An EEG headset hangs on one arch over the head, from ear to ear, that must clear a head 150 mm wide. From the arch's centre, z up and y to the back, two electrode pods sit 67 degrees from the top on either side and slide 5 degrees each way on lugs that span 36 mm, each held by a nylon M3 knob that presses at 45 degrees on the arch's front outer edge; a crown case is screwed on from below with 2.2 mm tapping screws at x 20 and -20, y -4, with its seat at z 66, and a rear band at each side on x 83 with M3 screws at y -9 and 3, z -14. Each pod pushes outward with about 6 N, two 0.8 mm wires and a 1.3 mm ear lead run down each side, and 100 are needed yearly.

The pods' push is small: 6 N acting about 64 mm from the top gives 0.4 Nm at the crown, some 2 MPa in a band 34 mm wide and 6 mm thick. That leaves light weight and the many small features to decide, so the arch is sintered PA12 in one piece, dyed grey.

The inner radius is 78 mm, with a flat on top where the crown case sits. A slot 11 mm wide on each side takes the pod's lugs and is 5 degrees longer than they are at either end, so its ends are the stops. The front outer edge has a 3 mm bevel, which gives the pods' knobs a face square to them. Each end of the arch drops into a foot with two 4 mm holes for melted-in M3 inserts, where the rear band is screwed on. The feet stand 154 mm apart. A groove 3 mm wide and 2.5 mm deep in the outer face hides the wires, and a small hole holds the ear lead's sleeve. A tab on each side gives the fingers a hold.

The model, in build123d:

```python
"""Head arch."""

import math
from build123d import *

PILOT = 1.7
ARCH_R, ARCH_Y, ARCH_FLAT, ARCH_FOOT, ARCH_BEVEL = (78, 84), (-21, 13), (66, 72), -23, 3
POD_ANGLE = 67
POD_TRAVEL = 5
SHOE_LUG = 18
SLOT_W = 11
ARCH_SCREWS = [(-20, -4), (20, -4)]
BAND_X = 83
BAND_Z = (-22, -6)
BAND_SCREWS = (-9, 3)
EAR_LEAD = (92, -12.5, -5)
X, Y, Z = Vector(1, 0, 0), Vector(0, 1, 0), Vector(0, 0, 1)
CUT = Mode.SUBTRACT


def polar(r, angle, about=(0, 0)):
    return about[0] + r * math.cos(math.radians(angle)), about[1] + r * math.sin(math.radians(angle))


def polygon(corners):
    """A polygon through (x, y) or (x, y, corner radius)."""
    with BuildSketch() as sketch:
        Polygon(*[c[:2] for c in corners], align=None)
        for x, y, *r in corners:
            if r and r[0]:
                fillet(sketch.vertices().sort_by_distance((x, y, 0))[0], r[0])
    return sketch.sketch


def oblong(xs, ys, r=0):
    return polygon([(xs[0], ys[0], r), (xs[1], ys[0], r), (xs[1], ys[1], r), (xs[0], ys[1], r)])


def sector(radii, start, end):
    with BuildSketch() as sketch:
        with BuildLine():
            for r in radii:
                CenterArc((0, 0), r, start, end - start)
            for angle in (start, end):
                Line(polar(radii[0], angle), polar(radii[1], angle))
        make_face()
    return sketch.sketch


def pad(sketch, axis, start, end, mode=Mode.ADD):
    """Extrudes a sketch from start to end along an axis. The sketch is in (y, z) for X, (x, z) for Y and (x, y) for Z."""
    plane = Plane.YZ if axis == X else Plane.XZ if axis == Y else Plane.XY
    extrude(Pos(axis * start) * (plane.location * sketch), end - start, dir=axis, mode=mode)


def boss(d, at, way, length, mode=Mode.ADD):
    add(Solid.make_cylinder(d / 2, length, Plane(at, z_dir=way)), mode=mode)


def hole(d, at, way, depth):
    boss(d, at, way, depth, CUT)


SLOT_ANGLE = math.degrees(math.asin(SHOE_LUG / ARCH_R[0])) + POD_TRAVEL
BAND_MID = sum(BAND_Z) / 2
ARCH_END = math.degrees(math.asin(-4 / ARCH_R[0]))

with BuildPart() as part:
    (r0, r1), (y0, y1), (z0, z1) = ARCH_R, ARCH_Y, ARCH_FLAT
    section = polygon([(r0, y0), (r1 - ARCH_BEVEL, y0), (r1, y0 + ARCH_BEVEL), (r1, y1, 1), (r0, y1)])
    revolve(Rot(0, -ARCH_END, 0) * section, Axis((0, 0, 0), -Y), 90 - ARCH_END)
    pad(oblong((0, 100), (-50, 50)), Z, z1, 100, CUT)
    pad(oblong((0, math.sqrt(r0 ** 2 - z0 ** 2)), ARCH_Y), Z, z0, z1)
    pad(sector((r0 - 1, r1 + 1), 90 - POD_ANGLE - SLOT_ANGLE, 90 - POD_ANGLE + SLOT_ANGLE), Y, -SLOT_W / 2, SLOT_W / 2, CUT)
    pad(oblong((-16, 10), (ARCH_FOOT, 0), 4), X, r0 - 1, BAND_X)
    pad(polygon([(r0 + 2, -5), (104, -5, 5), (109, 9, 1.5), (104, 9, 1.5), (101, 2, 3), (r0 + 2, 2)]), Y, -29, 6)  # finger tab
    for y in BAND_SCREWS:
        hole(4, (BAND_X, y, BAND_MID), -X, 6)
    hole(2.5, EAR_LEAD, Z, 9)
    pad(oblong((r1 - 2.5, EAR_LEAD[0]), (-14, -11)), Z, -2.5, 3, CUT)
    pad(sector((r1 - 2.5, r1 + 1), 0, 70), Y, -14, -11, CUT)  # wire groove
    pad(oblong((0, 46), (-14, -11)), Z, z1 - 2.5, z1, CUT)
    hole(PILOT, (*ARCH_SCREWS[1], z0), Z, z1 - z0)
    mirror(about=Plane.YZ)

result = part.part
```
